Two cabinet cables enter a robot arm's base through this box, which also carries their plug. Taking the box off must unplug the arm.

Datum: the floor, the base's middle plane (y = 0) and its flat vertical face.

- M4 threads in that face at y = ±44, height 19, and y = ±34, height 62.
- A foam gasket, 1.5 mm thick, to be squeezed to 1 mm.
- Plug frame 72 × 44 × 5 mm, centred at height 32. Its back lies 3.5 mm inside the face. M3 screws at heights 17 and 47 pass through it and reach 6.2 mm beyond.
- Two M25 glands for 16 mm cable, with 9 mm of thread and 4 mm nuts, 30 mm across flats. They need bare metal contact, for which the nuts have teeth that cut through paint.
- An earth lead with an M4 ring terminal ends inside.
- The base's flat is 84 mm wide up to height 70, and 94 mm wide below height 26.
- IP67; 2,000 a year.

The box needs thin walls, posts and bosses in one conductive piece, so it is die cast in A380, then tapped and painted. The hood is 84 mm wide, 65 mm high and 24 mm deep, with 4 mm walls that the gland nuts can clamp. The walls and cores taper so that it leaves the die.

The lower screws lie outside the hood and stand in ears. Round each of the four screws a collar, 1 mm high, passes through the gasket and meets the base. It sets the squeeze, and the screws clamp metal on metal.

Two posts of 8 mm diameter reach 4.5 mm beyond the rim, which is where the plug's back lies: 3.5 mm inside the face plus the 1 mm gasket gap. The four M4 screws therefore push the plug home as they draw the box on.

The gland holes are 38 mm apart, which leaves room for both nuts. A 10 mm boss between the upper screws takes the earth terminal on a bare face.

The part in CadQuery (millimetres):

```python
"""Connector box. A die-cast hood that holds the base's plug, with two holes for cable glands and an earth stud, whose face is left bare.
x is the height over the floor, y = 0 the base's middle plane, and z runs out from the hood's rim, which lies 1 mm outside the base's flat face."""

import math
import cadquery as cq

PITCH = {2: 0.4, 2.5: 0.45, 3: 0.5, 4: 0.7, 5: 0.8, 6: 1}
TAP_DRILL = {2: 1.6, 2.5: 2.05, 3: 2.5, 4: 3.3, 5: 4.2, 6: 5}
CLEARANCE = {2: 2.4, 2.5: 2.9, 3: 3.4, 4: 4.5, 5: 5.5, 6: 6.6, 8: 9}
DRILL_POINT = 140
GASKET_GAP = 1  # thickness of the squeezed gasket; the collars set it

EARTH_STUD_M, EARTH_STUD_LENGTH = 4, 8
LUG_T = 1.5
STUD_THREAD = EARTH_STUD_LENGTH - LUG_T + 1.5


def both_sides(*points):
    return tuple((u, side * v) for u, v in points for side in ((1, -1) if v else (1,)))


DRAFT = 1
PAD_X = 82  # face that carries the connector box
BOX_W, BOX_FOOT, BOX_TOP, BOX_FACE, BOX_WALL, BOX_R = 84, 5, 70, 107, 4, 7
BOX_SCREWS = both_sides((19, 44), (62, 34))  # height, and to the side
BOX_SCREW = 4
BOX_SEAT = 22
EAR_R = 6
BOX_BOSS, BOX_STOP = 7, 4  # radii round each screw: inside the box, and of the collar in the gasket
BOX_FEET, BOX_FEET_Y = ((0.5, 16.5), (8, 20.5)), (38.5, 43.5)  # two steps under each ear: height of the underside, and length; between these two widths
SOCKET_Z = 32
SOCKET_SINK = 11
SOCKET_T = 2
PLUG_DEPTH = 5
PLUG_GAP = 0.5
PLUG_SCREWS = [(SOCKET_Z + side * 15, 0) for side in (1, -1)]
SOCKET_BOLT_M, SOCKET_BOLT_LENGTH, POST_D = 3, 8, 8
BOX_STUD, BOX_STUD_BOSS, BOX_STUD_Z = (58.5, -6), 10, 12  # earth stud in the box
GLAND_Y, GLAND_Z, GLAND_M = 19, 33, 25


def turn(points, profile):
    """Revolves an outline of (radius, height) about z, at each of the points."""
    shape = cq.Workplane("XZ").polyline(profile).close().revolve(360, (0, 0), (0, 1)).val()
    return cq.Workplane("XY").pushPoints(points).eachpoint(lambda loc: shape.moved(loc))


def pin(points, profile):
    """The same, filled in to the axis."""
    end = [(0, profile[-1][1])] if profile[-1][0] else []
    return turn(points, [(0, profile[0][1]), *profile, *end])


def drill_depth(m, depth):
    """Full-diameter depth of the tap drill under a blind thread."""
    return depth + math.ceil(4 * PITCH[m] + 1) / 2


def tapped(m, mouth, depth):
    r = TAP_DRILL[m] / 2
    bottom = mouth + drill_depth(m, depth)
    return [
        (m / 2, mouth),
        (m / 2, mouth + depth),
        (r, mouth + depth),
        (r, bottom),
        (0, bottom + r / math.tan(math.radians(DRILL_POINT / 2))),
    ]


def thread_depth(length, grip):
    return length - grip + 1


def cone(radius, low, high, draft):
    return [(radius, low), (radius + (high - low) * math.tan(math.radians(draft)), high)]


PLUG_SEAT = SOCKET_BOLT_M + 0.2  # of its screws' heads, under the frame's face


def rounded(inset, radius):
    return (
        cq.Sketch()
        .push([((BOX_FOOT + BOX_TOP) / 2, 0)])
        .rect(BOX_TOP - BOX_FOOT - 2 * inset, BOX_W - 2 * inset)
        .reset()
        .vertices()
        .fillet(radius)
        .reset()
    )


def box_outline(inset=0):
    """Seen along z, height to the right; the lower screws stand in ears."""
    return rounded(inset, BOX_R - inset).push(BOX_SCREWS[:2]).circle(EAR_R - inset).reset().clean()


def box_room(inset=0):
    return (
        rounded(BOX_WALL + inset, BOX_R - BOX_WALL - inset)
        .push(BOX_SCREWS)
        .circle(BOX_BOSS + inset, mode="s")
        .reset()
        .clean()
    )


BOX_DEPTH = BOX_FACE - PAD_X - GASKET_GAP
GLANDS = both_sides((GLAND_Z, GLAND_Y))
POST_END = SOCKET_T + PLUG_GAP + PLUG_DEPTH - SOCKET_SINK - GASKET_GAP
POST_THREAD = thread_depth(SOCKET_BOLT_LENGTH, PLUG_DEPTH - PLUG_SEAT)
SCREW_BORE = CLEARANCE[BOX_SCREW] / 2 + 0.75


def box_hollow():
    stud_r = TAP_DRILL[EARTH_STUD_M] / 2
    return (
        cq.Workplane("XY")
        .placeSketch(box_room(), box_room(0.75).moved(cq.Location((0, 0, BOX_DEPTH - BOX_WALL))))
        .loft(ruled=True)
        .faces(">Z")
        .edges()
        .fillet(1)
        .cut(pin([BOX_STUD], cone(BOX_STUD_BOSS / 2, BOX_STUD_Z, BOX_DEPTH, 2)))
        .union(pin([BOX_STUD], [(stud_r - 0.1, BOX_STUD_Z), (stud_r - 0.4, BOX_STUD_Z + STUD_THREAD + 1)]))
        .union(pin(BOX_SCREWS, [(SCREW_BORE, 0), (CLEARANCE[BOX_SCREW] / 2, BOX_SEAT)]))
    )


def box_stops():
    """Collars as high as the squeezed gasket, so that the screws clamp through metal."""
    return turn(
        BOX_SCREWS,
        [(SCREW_BORE + 0.04, -GASKET_GAP), (BOX_STOP - 0.04, -GASKET_GAP), (BOX_STOP, 0), (SCREW_BORE, 0)],
    )


def box_posts():
    """They carry the plug, and stand out beyond the rim."""
    return pin(PLUG_SCREWS, cone(POST_D / 2, POST_END, BOX_DEPTH - BOX_WALL, DRAFT))


def box_body():
    (near, far), top = BOX_FEET_Y, BOX_SCREWS[0][0]
    body = (
        cq.Workplane("XY")
        .placeSketch(box_outline(), box_outline(0.9).moved(cq.Location((0, 0, BOX_DEPTH))))
        .loft(ruled=True)
    )
    for low, length in BOX_FEET:
        feet = (
            cq.Workplane("XY")
            .pushPoints(both_sides(((low + top) / 2, (near + far) / 2)))
            .rect(top - low, far - near)
            .extrude(length, taper=DRAFT)
        )
        body = body.union(feet)
    return body


def box_casting():
    return (
        box_body()
        .cut(box_hollow())
        .cut(pin(GLANDS, [(GLAND_M / 2 + 0.15, BOX_DEPTH - BOX_WALL), (GLAND_M / 2 + 0.3, BOX_DEPTH)]))
        .cut(pin(BOX_SCREWS, [(3.8, BOX_SEAT), (3.9, BOX_DEPTH)]))
        .union(box_stops())
        .union(box_posts())
    )


result = (
    box_casting()
    .cut(pin([BOX_STUD], tapped(EARTH_STUD_M, BOX_STUD_Z, STUD_THREAD)))
    .cut(pin(PLUG_SCREWS, tapped(SOCKET_BOLT_M, POST_END, POST_THREAD)))
)
```
